The servo that turns a robot's left eye sideways needs a support behind the eye. Take the eye's centre as datum. A bracket wall 5 mm thick has its outer face 9.5 mm toward the nose; 2 mm tapping screws, 12 mm long, come through it 57.5 and 62.5 mm back, both 22 mm up. The servo's shaft points down, 17 mm outward and 40 mm back, with the horn's face 4 mm up; its case is 22.8 × 12.2 mm and reaches 16.7 mm back from the shaft, its lead leaves the case's back end 27 mm above that face, and its ears, with holes 27.8 mm apart, bear 15 mm above that face. A rod pulls fore and aft on the 10 mm horn, in line 7 mm outward of the eye's centre and level with it, with up to 30 N at stall. The camera's thin lead passes near the wall, about 51 mm back and 26 mm up, and must be held there. Yearly need: three, for indoor use.

The servo hangs well outside the only wall that can carry it, so the piece is an L-shaped shelf: an arm from the wall, and a leg along the servo. It is sintered in PA12, which makes shelf, screw pad and cable peg in one. Arm and leg are 9 mm deep, and the servo's window goes right through and is open toward the nose. At the wall the arm ends in a pad 6 mm deep, 10 mm wide and 9 mm long, into which both screws bite for 7 mm; it is lower than the arm because the camera's lead passes over it. At stall the rod's 30 N acts 23.5 mm below the arm's middle and twists it: 705 N mm on about 80 mm³ at the notch for the servo's lead, where the arm is narrowest, or 9 MPa in shear. A 3.4 mm square peg with an offset head stands forward from the pad and keeps the camera lead's tie from slipping off.

Beside the window only a strip 2.15 mm wide holds the front ear. At stall that ear's share is 30 N × 19 mm / 27.8 mm, or 20.5 N, and 25.6 mm from the strip's root it makes 524 N mm. A plate 4 mm deep would do for the ears' tapping screws, but its strip would set only 5.7 mm³ against that and bear 91 MPa, where sintered PA12 breaks near 48. The rod also pulls 10 mm beside the shaft and so turns the case: 300 N mm / 27.8 mm, or 10.8 N sideways at that ear, makes 276 N mm across the strip's thin side. So from 3 mm outward of the shaft the shelf is 16 mm deep, level with the case's upper end. The strip then bears 6 MPa from the first load and 22 MPa from the second, 28 MPa together. 
The servo must also go in with its lead. A window that only fits the case leaves 0.25 mm behind it, and the arm's front edge would bar the way in from the open side by 1.7 mm. The window therefore reaches 4.5 mm further toward the nose, into the arm, with a notch 4.4 mm wide and 1.8 mm deep in its back edge, centred 4.5 mm nearer the nose than the shaft. The servo goes up there and slides outward to its place, where its lead comes out 3 mm above the arm.

The model, in CadQuery:

```python
"""Left gaze shelf. The eye's centre lies at (36.5, -36, 0); x points outward, y back and z up."""

import cadquery as cq

EYE_X = 36.5
PILOT = 1.7
FRONT, TAIL, WIDTH, EAR_UNDER, HOLE = 6.1, 16.7, 12.2, 15, 2.5  # Face servo
SERVO_WALL = 4

GAZE_ARM = 7
WALL_X = (22, 27)
YAW_SERVO = cq.Plane(origin=(EYE_X + GAZE_ARM + 10, 4, 4), xDir=(0, 1, 0), normal=(0, 0, -1))
SHELF_SCREWS = [(21.5, 22), (26.5, 22)]
SHELF_DEEP = 9  # arm and leg
STRIP_X, STRIP_DEEP = YAW_SERVO.origin.x + 3, 16  # outward of here the shelf is deeper, for the strip beside the window holds the front ear at stall
LEAD_SHIFT, LEAD_NOTCH = 4.5, (1.8, 4.4)  # the servo enters so far toward the nose from its place, where its lead passes through a notch
TIE_POST, TIE_HEAD, TIE_ROOM = 3.4, 1.8, 4  # a square peg for a cable tie, how far its head stands out, and the width left for the tie
SHELF_TIE = (32, 15, 23.3)


def block(x, y, z, on="XY"):
    """A box between the limits along the three axes of a plane."""
    return (
        cq.Workplane(on)
        .workplane(offset=z[0])
        .moveTo(sum(x) / 2, sum(y) / 2)
        .rect(x[1] - x[0], y[1] - y[0])
        .extrude(z[1] - z[0])
    )


def around(size):
    return -size / 2, size / 2


def servo_entry(plane, height):
    """The window right through a shelf of this height, and on toward the nose, where the servo goes in with its lead."""
    half, deep = WIDTH / 2 + 0.25, (-EAR_UNDER - height - 0.1, -EAR_UNDER + 0.1)
    window = block((-FRONT - 0.25, TAIL + 0.25), (-half - LEAD_SHIFT, half), deep, plane)
    notch = block((0, TAIL + 0.25 + LEAD_NOTCH[0]), [v - LEAD_SHIFT for v in around(LEAD_NOTCH[1])], deep, plane)
    return window.union(notch)


def tie_post(at, root):
    """A peg that stands out forward from its root, with a tie's place at its given point. Its head stands out sideways, outward, and keeps the tie on."""
    plane = cq.Plane(origin=at, xDir=(1, 0, 0), normal=(0, -1, 0))
    peg = block(around(TIE_POST), around(TIE_POST), (-root, TIE_ROOM / 2), plane)
    head = block((-TIE_POST / 2, TIE_POST / 2 + TIE_HEAD), around(TIE_POST), (TIE_ROOM / 2, TIE_ROOM / 2 + TIE_HEAD), plane)
    return peg.union(head)


low = YAW_SERVO.origin.z + EAR_UNDER
shelf = (
    cq.Workplane("XY", origin=(0, 0, low))
    .polyline([(WALL_X[1] + 9, 19), (47.5, 19), (47.5, -8), (60, -8), (62, -4), (62, 29), (WALL_X[1] + 9, 29)])
    .close()
    .extrude(SHELF_DEEP)
)
strip = (
    cq.Workplane("XY", origin=(0, 0, low))
    .polyline([(STRIP_X, -8), (60, -8), (62, -4), (62, 29), (STRIP_X, 29)])
    .close()
    .extrude(STRIP_DEEP)
)
servo_pilots = (
    cq.Workplane(YAW_SERVO)
    .workplane(offset=-EAR_UNDER + 0.1)
    .pushPoints([(-FRONT - HOLE, 0), (TAIL + HOLE, 0)])
    .circle(PILOT / 2)
    .extrude(-(SERVO_WALL + 1.2))
)
shelf_pilots = (
    cq.Workplane("YZ", origin=(WALL_X[1], 0, 0))
    .pushPoints(SHELF_SCREWS)
    .circle(PILOT / 2)
    .extrude(9)
)

result = (
    shelf.union(strip)
    .union(block((WALL_X[1], WALL_X[1] + 9), (19, 29), (low, low + 6)))
    .union(tie_post(SHELF_TIE, 4))
    .cut(servo_entry(YAW_SERVO, STRIP_DEEP))
    .cut(servo_pilots)
    .cut(shelf_pilots)
)
```
